At each end of its swing, a welding arm's upper arm must hit something solid. Design the block on the arm that takes the blow from either side.

Datum: the centre of a milled pad, 130 along the swing (u) by 42 across, with height h off the pad. The pad has M16 threads at u ±44, and a hardened 20 mm pin standing out 25 at its centre. A buffer, Ø36 × 40 with an M8 stud 12 long, goes on each side. Its tip must stand at u ±62.

The fixed dogs that it meets span h 38 to 88, and come 16 closer when a buffer crushes. Above h 56 a fixed drum lies 23 mm from the pad's centre line, on one side.

Force at a buffer: 43 kN from the drive, 116 kN in a crash. Painted, in a weld shop. 300 a year.

A blow of 116 kN wants to shear the block off and to tip it over, and separate features answer the two. The pin takes the shear: 116,000 / 314 mm² = 370 MPa, which a hardened pin bears. A long foot and two M16 screws take the tipping: 116 kN × 55 mm over a lever of 106 mm is 60 kN in the far screw.

The block is milled from C45 as a T. The foot is 124 × 36 and 28 high, so it passes 10 mm under the dogs even when a buffer crushes. The post is 44 thick, which puts the buffer tips at ±62, and 73 high. Where it leaves the foot, the crash bends it to about 270 MPa.

The buffers sit at height 55, on a face as wide as they are. One M8 thread right through the post takes both studs. At 36 wide, the block clears the drum by 5 mm.

CAD program (build123d, mm):

```python
"""J2 stop block."""

from functools import cache
from math import radians, tan
from typing import NamedTuple
from build123d import *

ARM_LENGTH = 850
LEAD = 0.5
X, Y, Z = Vector(1, 0, 0), Vector(0, 1, 0), Vector(0, 0, 1)
WORLD = Location()


def facing(axis, x=0, y=0, z=0):
    """A place whose z runs along one of the main axes."""
    return Plane((x, y, z), x_dir=Y if abs(axis.X) > 0.5 else X, z_dir=axis).location


def point(place, x=0, y=0, z=0):
    return (place * Pos(x, y, z)).position


def way(place, direction=Z):
    return point(place, *direction) - place.position


PITCH = {3: 0.5, 4: 0.7, 5: 0.8, 6: 1, 8: 1.25, 10: 1.5, 12: 1.75, 16: 2}
CLEARANCE = {3: 3.4, 4: 4.5, 5: 5.5, 6: 6.6, 8: 9, 10: 11, 12: 13.5, 16: 17.5}
COUNTERBORE = {3: 6.5, 4: 8, 5: 10, 6: 11, 8: 15, 10: 18, 12: 20, 16: 26}


class Cut(NamedTuple):
    """Round features of one size. They start at points and go in against axis.
    kind: drill, tap, ream, sink, flat (flat floor), seat (a fit), face; cored: the hole that is there; island: what stays; fine: a fine thread's pitch."""
    name: str
    kind: str
    points: list
    axis: Vector
    d: float
    depth: float
    through: bool = False
    cored: float = 0
    island: float = 0
    cone: int = 140
    fine: float = 0

    def moved(self, place):
        return self._replace(points=[point(place, *p) for p in self.points], axis=way(place, self.axis))

    @property
    def pitch(self):
        return self.fine or PITCH.get(self.d, 0)

    @property
    def drilled(self):
        return self.depth + (0 if self.through else {"tap": 2 * self.pitch, "ream": 1}.get(self.kind, 0))

    @property
    def pilot(self):
        return round(self.d - {"tap": self.pitch, "ream": 0.2 if self.d <= 13 else 0.5}.get(self.kind, 0) + 0.001, 1)

    @property
    def threads(self):
        return [{"male": False, "d": self.d, "pitch": self.pitch, "from": tuple(p), "to": tuple(p - self.axis * self.depth)} for p in self.points]


class Screws(NamedTuple):
    """Screws whose heads bear at points. grip: what they clamp; sink: the counterbore over the head's seat."""
    name: str
    d: int
    length: int
    points: list
    grip: float
    sink: float = 0
    axis: Vector = Z
    standard: str = "ISO4762"
    through: bool = False

    def moved(self, place):
        return self._replace(points=[point(place, *p) for p in self.points], axis=way(place, self.axis))

    @property
    def places(self):
        return [Plane(p, z_dir=self.axis).location for p in self.points]

    @property
    def holes(self):
        return Cut(self.name + " holes", "drill", self.points, self.axis, CLEARANCE[self.d], self.grip, True)

    @property
    def seats(self):
        if self.standard == "ISO10642":
            return Cut(self.name + " countersinks", "sink", self.points, self.axis, 2.25 * self.d, 1.125 * self.d)
        return Cut(self.name + " seats", "flat", [p + self.axis * self.sink for p in self.points], self.axis, COUNTERBORE[self.d], self.sink)

    @property
    def tapped(self):
        depth = round(self.length - self.grip + 1.5 * PITCH[self.d] + 0.5)
        return Cut(self.name + " threads", "tap", [p - self.axis * self.grip for p in self.points], self.axis, self.d, depth)

    def tapped_through(self, wall):
        return self.tapped._replace(depth=wall, through=True)


DOWELS = {"Dowel": (6, 16), "Diamond dowel": (6, 16), "Large diamond dowel": (10, 24), "J2 block dowel": (20, 50), "J3 block dowel": (16, 40)}
HARD_DOWEL_FIT = (0.015, -0.03, 0.02)  # over the nominal size: the stop blocks' m6 dowels, their seats and the holes that slip over them


class Dowel(NamedTuple):
    """It stands half in each of two pieces that meet at the point at; axis points out of the one that it is pressed into, and radial away from their pilot."""
    name: str
    at: Vector
    axis: Vector
    radial: Vector = X

    def moved(self, place):
        return self._replace(at=point(place, *self.at), axis=way(place, self.axis), radial=way(place, self.radial))

    @property
    def diameters(self):
        """Of the dowel, its seat and its hole."""
        return [round(DOWELS[self.name][0] + over * ("block" in self.name), 3) for over in HARD_DOWEL_FIT]

    @property
    def seat(self):
        return Cut("Dowel hole", "ream", [self.at], self.axis, self.diameters[1], DOWELS[self.name][1] / 2 + 1)

    @property
    def hole(self):
        return self.seat._replace(axis=-self.axis, d=self.diameters[2])

    @property
    def place(self):
        return Plane(self.at - self.axis * DOWELS[self.name][1] / 2, x_dir=self.radial, z_dir=self.axis).location


def outline(corners, plane=Plane.XY):
    """A face through corners (u, v), or (u, v, radius) where they are rounded."""
    with BuildSketch() as flat:
        Polygon(*[c[:2] for c in corners], align=None)
        for u, v, radius in (c for c in corners if len(c) > 2):
            fillet(flat.vertices().sort_by_distance((u, v, 0))[0], radius)
    return plane * flat.sketch


def both_sides(half):
    """The whole of an outline that is symmetric about v = 0."""
    return half + [(c[0], -c[1], *c[2:]) for c in reversed(half) if c[1]]


def oblong(length, width, radius):
    return both_sides([(length / 2, width / 2, radius), (-length / 2, width / 2, radius)])


def spin(profile, place=WORLD, mode=Mode.ADD):
    """Revolves corners (r, z) about the z of place."""
    return revolve(place * outline(profile, Plane.XZ), Axis(place.position, way(place)), mode=mode)


def cutter(cut):
    r, depth = cut.d / 2, cut.depth
    if cut.kind == "sink":
        profile = [(0, 0), (0, -depth), (r, 0)]
    elif cut.island:
        profile = [(cut.island / 2 - LEAD, 0), (cut.island / 2, -LEAD), (cut.island / 2, -depth), (r, -depth), (r, 0)]
    else:
        mouth = [(r, -LEAD), (r + LEAD, 0)] if cut.kind == "seat" else [(r, 0)]
        floor = [(0, -depth), (r, -depth)]
        if cut.kind in ("drill", "tap", "ream") and not cut.through:
            tip = [(0, -cut.drilled - cut.pilot / 2 / tan(radians(cut.cone / 2))), (cut.pilot / 2, -cut.drilled)]
            floor = tip if cut.kind == "drill" else tip + [(cut.pilot / 2, -depth), (r, -depth)]
        profile = [(0, 0), *floor, *mouth]
    with BuildPart() as tool:
        spin(profile)
    return tool.part


def machine(*cuts):
    for cut in cuts:
        tool = cutter(cut)
        with Locations(*[Plane(p, z_dir=cut.axis).location for p in cut.points]):
            add(tool, mode=Mode.SUBTRACT)


class Stop(NamedTuple):
    """A buffer is a polyurethane ring round a core of soft aluminium. The ring takes a touch and the core the drive's peak; an overrun crushes the core, which is then renewed."""
    name: str
    place: Location  # on the arm
    post: tuple  # length, height
    foot: tuple  # length, height
    screw: tuple  # diameter, length, from the middle
    core: tuple  # diameter, height
    ring: tuple  # diameter, height

    @property
    def flank(self):
        return self.post[0] / 2 + self.ring[1]

    @property
    def screws(self):
        d, length, apart = self.screw
        return Screws(f"{self.name} block screw", d, length, [Vector(u, 0, self.foot[1] - d) for u in (-apart, apart)], self.foot[1] - d, d)

    @property
    def dowel(self):
        return Dowel(f"{self.name} block dowel", Vector(), Z)

    @property
    def buffers(self):
        return [facing(hand * X, hand * self.post[0] / 2, z=self.post[1] - BLOCK_WIDTH / 2) for hand in (-1, 1)]

    @property
    def threads(self):
        return [Cut("Buffer thread", "tap", [at.position], way(at), STUD[0], self.post[0] / 2, True) for at in self.buffers]

    @property
    def fixing(self):
        """What the arm needs for it."""
        return [self.screws.moved(self.place).tapped, self.dowel.moved(self.place).seat]


BLOCK_WIDTH = 36
STUD = (8, 12)
STOPS = {2: Stop("J2", facing(-Y, y=168, z=183), (44, 73), (124, 28), (16, 35, 44), (25, 36), (36, 40)),
         3: Stop("J3", facing(-Y, y=196, z=ARM_LENGTH - 142), (36, 73), (90, 24), (12, 30, 33), (20, 20), (32, 23))}


def block_outlines(n):
    """Of the foot and of the post."""
    return outline(oblong(STOPS[n].foot[0], BLOCK_WIDTH, 8)), outline(oblong(STOPS[n].post[0], BLOCK_WIDTH, 2))


@cache
def make_stop_block(n):
    stop = STOPS[n]
    with BuildPart() as p:
        for plan, (_, height) in zip(block_outlines(n), (stop.foot, stop.post)):
            extrude(plan, height, dir=Z)
        machine(stop.screws.seats, stop.screws.holes, stop.dowel.hole, *stop.threads)
    return p.part


result = make_stop_block(2)
```
